Please design the block that holds one end of a conveyor shaft on a factory vehicle. All sizes are from the shaft's axis.

The bearing is a sealed, self-aligning roller bearing, 25 x 52 x 23 mm. The block stands on a flat steel shim, its top 33 mm below the axis. The shim is nominally 2 mm thick, chosen from 1 to 3 mm to level the shafts, and lies on a steel bar with M8 threads 46 mm to each side. A sheet-metal rail rests on top, 47 mm above the axis; on most blocks an M5 screw over the middle holds it. The rail's inner wall and a sprocket's hub leave 27 mm along the shaft, and the rail's bend has an inside radius of 3 mm.

The shaft presses down with up to 11.5 kN. A chain pulls along the vehicle, level or 45° downward, with up to 4.6 kN at peak. Volume is 720 a year.

Most of the load goes straight down, so the block can be compact. It is 25 mm thick, which leaves 2 mm in the 27 mm gap. Over the 52 x 23 mm seat both loads together press with at most 16,100 / 1,196 = 13.5 MPa, low enough for 6061-T6 aluminium, which mills faster than steel.

The outline is a pedestal: a foot 116 mm long and 18 mm thick for the two M8 screws, and a neck 64 mm wide round the bearing. That leaves 6 mm of wall beside the bore and 7 mm below it.

Outline and seat are milled in one set-up. The seat is 51.98 mm, a light press, and 23 mm deep; the last 2 mm narrows to 46 mm as a shoulder for the outer ring. The top has an M5 thread 10 mm deep. A 2 mm chamfer along one top edge clears the rail's bend. The block is left bare.

CAD program (CadQuery, mm):

```python
"""Bearing block. The shaft's axis is z, and y is up; RAIL_TOP, WEB_TOP and ROLLER_Z are heights above the floor."""

import cadquery as cq

RAIL_TOP = 312
RAIL_T = 3
WEB_TOP = 215
BAR_T = 12
ROLLER_Z = 262
ROLL_BEARING = (25, 52, 23)
BLOCK_T = 25
BLOCK_BOLTS = 92
BLOCK_FOOT = 18
BLOCK_HALF = 58
SHIM_T = 2  # chosen from 1 to 3 for each block, to bring the rollers level
PITCH = {3: 0.5, 4: 0.7, 5: 0.8, 6: 1, 8: 1.25, 10: 1.5, 12: 1.75}
CLEAR = {3: 3.4, 4: 4.5, 5: 5.5, 6: 6.6, 8: 9, 10: 11, 12: 13.5}
SIDES = (1, -1)


def mirrored(half):
    """The whole outline from its half at positive x."""
    return half + [(-x, y) for x, y in reversed(half)]


def blind_thread(d, depth):
    """What a blind tapped hole takes away under y = 0: the thread, and its core hole three pitches deeper."""
    core, floor = (d - PITCH[d]) / 2, -depth - 3 * PITCH[d]
    return (
        cq.Workplane("XY")
        .polyline([(0, 0), (d / 2, 0), (d / 2, -depth), (core, -depth), (core, floor), (0, floor - 0.6 * core)])
        .close()
        .revolve(360, (0, 0), (0, 1))
    )


def pedestal(base, foot, half, neck, top, corner):
    """A bearing block before its bore is cut."""
    return (
        cq.Workplane("XY")
        .polyline(mirrored([(half, -base), (half, foot - base), (neck, foot - base), (neck, top)]))
        .close()
        .extrude(BLOCK_T)
        .edges("|Z")
        .edges(cq.selectors.BoxSelector((-neck - 1, foot - base - 1, -1), (neck + 1, foot - base + 1, BLOCK_T + 1)))
        .fillet(6.5)
        .edges("|Z and >Y")
        .fillet(corner)
    )


def stepped_bore(seat, depth, bore):
    """What the bearing's seat and the bore behind it take away, with a 0.5 chamfer at the mouth."""
    r = seat / 2
    return (
        cq.Workplane("XZ")
        .polyline(
            [(0, 0), (r + 0.5, 0), (r, 0.5), (r, depth), (bore / 2, depth), (bore / 2, BLOCK_T), (0, BLOCK_T)]
        )
        .close()
        .revolve(360, (0, 0), (0, 1))
    )


BLOCK_BASE, BLOCK_TOP = ROLLER_Z - WEB_TOP - BAR_T - SHIM_T, RAIL_TOP - RAIL_T - ROLLER_Z
BLOCK_SEAT, BLOCK_BORE, BLOCK_THREAD, BLOCK_CHAMFER = 51.98, 46, 10, 2  # 22205 in N7; the chamfer clears the rail's bend
BLOCK_OUTLINE = (BLOCK_BASE, BLOCK_FOOT, BLOCK_HALF, 32, BLOCK_TOP, 10)


def make_bearing_block():
    rail_chamfer = (
        cq.Workplane("YZ")
        .polyline([(BLOCK_TOP - BLOCK_CHAMFER, 0), (BLOCK_TOP, 0), (BLOCK_TOP, BLOCK_CHAMFER)])
        .close()
        .extrude(BLOCK_HALF, both=True)
    )
    bolt_holes = (
        cq.Workplane("XZ", origin=(0, -BLOCK_BASE, BLOCK_T / 2))
        .pushPoints([(s * BLOCK_BOLTS / 2, 0) for s in SIDES])
        .circle(CLEAR[8] / 2)
        .extrude(-(BLOCK_FOOT + 1))
    )
    return (
        pedestal(*BLOCK_OUTLINE)
        .cut(stepped_bore(BLOCK_SEAT, ROLL_BEARING[2], BLOCK_BORE))
        .cut(rail_chamfer)
        .cut(bolt_holes)
        .cut(blind_thread(5, BLOCK_THREAD).translate((0, BLOCK_TOP, BLOCK_T / 2)))
    )


result = make_bearing_block()
```
